Wood dust must not reach the front bearings of a router spindle that hangs nose down and turns at 24,000 rpm. This part closes the nose below them. It also holds their outer rings up against a shoulder while a cutter pulls down with up to 500 N.

Heights are upward from the spindle face:
- The nose flange ends at 18 mm. It is 104 mm across with a 72 mm bore and six M5 threads on a 92 mm circle, the first on the X axis.
- The outer rings start at 20 mm. Touch them only outside 67 mm diameter. Bearing sets vary slightly in width.
- The shaft's nose nut turns inside: 70 mm across from 0.5 to 8.5 mm, then 60 mm up to 19 mm.
- Seal air at up to 1 bar leaves the flange through a 5 mm hole at X -33.9, Y -31.2.

We build 400 a year.

The nut's rim passes at 2,513 × 0.035 = 88 m/s, too fast for a rubbing seal, so the cover forms a labyrinth. A 70.8 mm recess takes the top 2.5 mm of the rim with 0.4 mm of radial gap. Above it a 60.6 mm bore leaves 0.3 mm round the nut.

Air enters through a 3 mm hole with an O-ring seat, turns into a 2.5 mm cross drilling plugged at the rim, and spreads round a groove 3 mm wide. From there it blows out through the gaps against the dust.

The cover is turned from 42CrMo4 tube. Its spigot, 71.96 mm across, presses on the outer rings. It is turned 2.55 mm long, as the program draws it. The spigot's end is then ground to suit the measured bearing set, so that 0.1 mm stays open at the flange. If the flange faces met first, the rings could be loose. A set of full width needs a 2.1 mm spigot. Turned to that length, the spigot would have no stock to grind, and a bearing set more than 0.1 mm narrow would leave the rings loose. The extra 0.45 mm keeps the gap for sets up to 0.45 mm narrow. The end's chamfer is 0.75 mm, so that 0.3 mm is left when the spigot is ground to 2.1 mm. Six 5.5 mm holes take the screws, with their heads sunk in 9 mm pockets.

The part in CadQuery (millimetres):

```python
"""Bearing cover. Z runs upward from its lower face, which lies 6 mm above the spindle face."""

from math import cos, radians, sin
import cadquery as cq

COVER_H = 12
FACE_Z = 135  # gauge length of the holder
COVER_Z = FACE_Z + 6
NOSE_Z = COVER_Z + COVER_H
SEAL_AIR = (-52.5, -42)
SEAT_D = 10
SEAT_DEPTH = 1.15
SEAL_ANGLE, SEAL_RUN = 210, 21.5  # angle and length of the seal air's run across the nose flange
NOSE_R = 52
NOSE_CIRCLE = 46
FRONT_BEARING = (50, 72, 12, 6.35, 21)
FRONT_BEARING_Z = NOSE_Z + 2
NOSE_BORE_R = FRONT_BEARING[1] / 2
NOSE_SHOULDER_R = 33.5
SEAL_DIR = (cos(radians(SEAL_ANGLE)), sin(radians(SEAL_ANGLE)))
NOSE_AIR = (SEAL_AIR[0] - SEAL_RUN * SEAL_DIR[0], SEAL_AIR[1] - SEAL_RUN * SEAL_DIR[1])
COVER_GAP, COVER_SPIGOT = 0.1, FRONT_BEARING_Z - COVER_Z
COVER_FITTING = 0.45  # stock on the spigot's end, ground to suit the measured bearing set
COVER_TOP = COVER_H - COVER_GAP
SPIGOT_R = NOSE_BORE_R - 0.02
COVER_CROSS = dict(reach=6.4, z=6.5, d=2.5, depth=21, plug=3)

# outside, with its chamfers; the spigot's is deep enough to outlast the grinding
outside = [
    (NOSE_R - 0.5, 0),
    (NOSE_R, 0.5),
    (NOSE_R, COVER_TOP - 0.5),
    (NOSE_R - 0.5, COVER_TOP),
    (SPIGOT_R, COVER_TOP),
    (SPIGOT_R, COVER_SPIGOT - 0.3),
    (SPIGOT_R - 0.3 - COVER_FITTING, COVER_SPIGOT + COVER_FITTING),
]

# bore, from the spigot down, with the seal air groove
inside = [
    (NOSE_SHOULDER_R, COVER_SPIGOT + COVER_FITTING),
    (NOSE_SHOULDER_R, COVER_TOP),
    (30.3, COVER_TOP),
    (30.3, 8),
    (33.5, 8),
    (33.5, 5),
    (30.3, 5),
    (30.3, 3),
    (35.4, 3),
    (35.4, 0.3),
    (35.7, 0),
]

cover = (
    cq.Workplane("XZ")
    .polyline(outside + inside)
    .close()
    .revolve(360, (0, 0), (0, 1))
)

# cover screws and their heads
cover = (
    cover.faces("<Z")
    .workplane(origin=(0, 0, 0))
    .polarArray(NOSE_CIRCLE, 0, 360, 6)
    .cboreHole(5.5, 9, 5.5)
)

# seal air and its O-ring seat
cover = (
    cover.copyWorkplane(cq.Workplane("XY", origin=(0, 0, COVER_TOP)))
    .pushPoints([NOSE_AIR])
    .cboreHole(3, SEAT_D, SEAT_DEPTH - COVER_GAP, depth=6.5)
)

# a seal air cross drilling, tapped for its plug
rim = cq.Plane(
    origin=(
        NOSE_AIR[0] + COVER_CROSS["reach"] * SEAL_DIR[0],
        NOSE_AIR[1] + COVER_CROSS["reach"] * SEAL_DIR[1],
        COVER_CROSS["z"],
    ),
    xDir=(0, 0, 1),
    normal=(*SEAL_DIR, 0),
)
cover = (
    cover.copyWorkplane(cq.Workplane(rim))
    .pushPoints([(0, 0)])
    .cboreHole(
        COVER_CROSS["d"],
        COVER_CROSS["plug"],
        1.6 * COVER_CROSS["plug"],
        depth=COVER_CROSS["depth"],
    )
)

result = cover
```
